This part holds a propeller motor on a flat, closed firewall, with 140 N pulling forward and 5.4 N m of torque. From the motor's axis, the firewall has four M4 bolts on a 92 mm circle, driven from the front past an 83 mm body; in line with them, the motor's 50 mm foot has four M4 threads on a 40 mm circle, and between them it draws air through openings 14 to 22.5 mm from the axis. A spinning 15.6 mm retainer and its screw reach 4.25 mm behind the foot and must stay clear of the firewall, while the bearing's fixed outer ring (20.2 to 24 mm) needs backing; 1,200 a year.

The screw that reaches 4.25 mm behind the foot sets the thickness: 5 mm leaves 0.75 mm to the firewall. A full disc would close the air openings. To leave their outer part free I make four tapered arms with 6 mm radius tips round the firewall holes and 8 mm fillets at the roots. Each arm takes 35 N at a 26 mm lever. Even if the countersink is counted as cut right through, the section modulus at the screw is 44 mm³, so the stress stays under 21 MPa, which is little for 6061-T6.

The centre hole is 20 mm: 2.2 mm clear of the retainer all round, with its edge still behind the bearing's outer ring. The 40 mm circle is countersunk from the rear so the heads lie below the mounting face. The firewall holes are 4.2 mm. Everything is flat, so it is milled from plate, top and outline first, then turned over in soft jaws for the countersinks.

CAD program (OpenSCAD, mm):

```openscad
// Cross mount.

$fn = 192;

CROSS_T = 5;
ARMS = 4;
// four M4 bolts on a 65 mm square
FIREWALL_PCD = 92;
FIREWALL_HOLE = 4.2;
FIREWALL_SINK = 4.5;
ARM_TIP_R = 6;
ARM_TAPER = 8.5;
ARM_ROOT_R = 8;
CROSS_CHAMFER = 0.6;
CROSS_BORE = 20; // room for the retainer; its edge shuts in the rear bearing's outer ring
MOUNT_PCD = 40;
MOUNT_HOLE = 4.5;
MOUNT_SINK = 9.4;

eps = 0.01;

module around(count, first = 0) {
    for (k = [0 : count - 1])
        rotate(first + 360 * k / count) children();
}

// disc with a chamfered top edge
module disc(r) {
    cylinder(r = r, h = CROSS_T - CROSS_CHAMFER);
    translate([0, 0, CROSS_T - CROSS_CHAMFER])
        cylinder(r1 = r, r2 = r - CROSS_CHAMFER, h = CROSS_CHAMFER);
}

// the flanks are the common tangents of the two discs
module arm() {
    reach = FIREWALL_PCD / 2;
    hull() {
        disc(ARM_TIP_R + reach * sin(ARM_TAPER));
        translate([reach, 0, 0]) disc(ARM_TIP_R);
    }
}

// fills the corner between two arms, with its fillet and chamfer
module web() {
    reach = FIREWALL_PCD / 2;
    tip = [reach + ARM_TIP_R * sin(ARM_TAPER), ARM_TIP_R * cos(ARM_TAPER)];
    root = (tip.y + tip.x * tan(ARM_TAPER)) / (1 + tan(ARM_TAPER));
    centre = root * sqrt(2) + ARM_ROOT_R / sin(45 + ARM_TAPER);
    slope = tan(45 - ARM_TAPER);
    side = centre * slope / (1 + slope); // where the fillet's end normals meet the arm axes

    difference() {
        linear_extrude(CROSS_T)
            polygon([[0, 0], [side, -side], [centre, 0], [side, side]]);
        translate([centre, 0, -eps])
            cylinder(r = ARM_ROOT_R, h = CROSS_T + 2 * eps);
        translate([centre, 0, CROSS_T - CROSS_CHAMFER])
            cylinder(r1 = ARM_ROOT_R, r2 = ARM_ROOT_R + CROSS_CHAMFER + eps,
                     h = CROSS_CHAMFER + eps);
    }
}

// 90 degree countersunk hole, down from z = 0
module countersunk_hole(hole, sink) {
    translate([0, 0, -CROSS_T - eps])
        cylinder(d = hole, h = CROSS_T + 2 * eps);
    translate([0, 0, -sink / 2])
        cylinder(r1 = 0, r2 = sink / 2 + eps, h = sink / 2 + eps);
}

difference() {
    union() {
        around(ARMS, 45) arm();
        around(ARMS) web();
    }
    translate([0, 0, -eps])
        cylinder(d = CROSS_BORE, h = CROSS_T + 2 * eps);
    around(ARMS, 45) {
        translate([FIREWALL_PCD / 2, 0, CROSS_T])
            countersunk_hole(FIREWALL_HOLE, FIREWALL_SINK);
        translate([MOUNT_PCD / 2, 0, 0])
            rotate([180, 0, 0])
                countersunk_hole(MOUNT_HOLE, MOUNT_SINK);
    }
}
```
